Between a circuit board and the soft lithium pouch cell below it, a toy aircraft needs a piece that holds the two together and keeps the cell from rattling. Take the centre of the pouch's top face as datum.

- Pouch: 23 × 16 mm in plan, edges rounded to 1 mm, 7 g with its protection board. It rests on a rigid floor.
- The board's underside is 1.4 mm above the pouch. Scatter of the mouldings moves this by a few tenths.
- The cell's leads enter the board from below, through holes that begin 11.1 mm from the datum along the pouch; leave these open. At the other end, joints up to 0.5 mm high may lie above the piece.
- The cell swells a little with age and must not be crushed.
- The board has to be pushed up against fixed posts at its corners.
- Falls of 1.5 m.
- At the bench the cell is folded under the board and must stay there.
- Quantity: 300,000 a year.

The gap varies and the cell grows, so the piece must be a spring that also sticks. Double-sided foam tape does both, and a steel-rule die cuts it from the roll.

It is 2 mm thick. In the 1.4 mm gap it is squeezed by 30 %, so it still presses when the gap opens by a few tenths. That pressure holds the cell on its floor and the board against its posts, and the foam can yield further as the pouch swells. It also gives way round the solder joints at one end, but does not guard the pouch from them: a joint 0.5 mm high leaves 0.9 mm, and less when the cell swells or a fall throws it upward. A sharp wire end could then pierce the pouch and set it on fire. The board's designer is therefore asked to have these wire ends clipped to 0.3 mm, rounded over with solder to no more than 0.5 mm, and covered with a strip of polyester tape 0.1 mm thick before the pad goes on. That leaves the foam 0.8 mm over a joint, where it is squeezed by 60 %.

The plan is 21 × 12 mm, and the pad is stuck 0.5 mm off centre, away from the holes for the cell's leads. On their side it ends 10 mm from the datum, which leaves 1.1 mm to the holes. Die-cutting can stray by about 0.4 mm and sticking by hand by 0.5 mm, together 0.9 mm. A centred pad 22 mm long would stop only 0.1 mm short, and some holes would be partly covered. At the other end the pad stops 0.5 mm inside the pouch's edge. The width leaves 2 mm free along each side of the pouch. This large area spreads the force over the soft cell in a fall, and gives the adhesive enough hold to keep the cell folded under the board. Corners are rounded to 1.5 mm. In the model below, the holes for the cell's leads lie toward +X.

The part in build123d (millimetres):

```python
"""Cell pad. Double-sided foam between board and cell. Squeezed by 30 %, it holds the cell down, leaves it room to swell,
and presses the board against the posts at its corners whatever the mouldings scatter.
It goes on after the solder joints above it are rounded over and taped"""

from build123d import *

PAD_L, PAD_W, PAD_T, PAD_CORNER = 21, 12, 2, 1.5
PAD_X = -0.5  # from the pouch's centre, away from the holes for the cell's leads

with BuildPart() as pad:
    with BuildSketch():
        with Locations((PAD_X, 0)):
            RectangleRounded(PAD_L, PAD_W, PAD_CORNER)
    extrude(amount=PAD_T)

result = pad.part
```
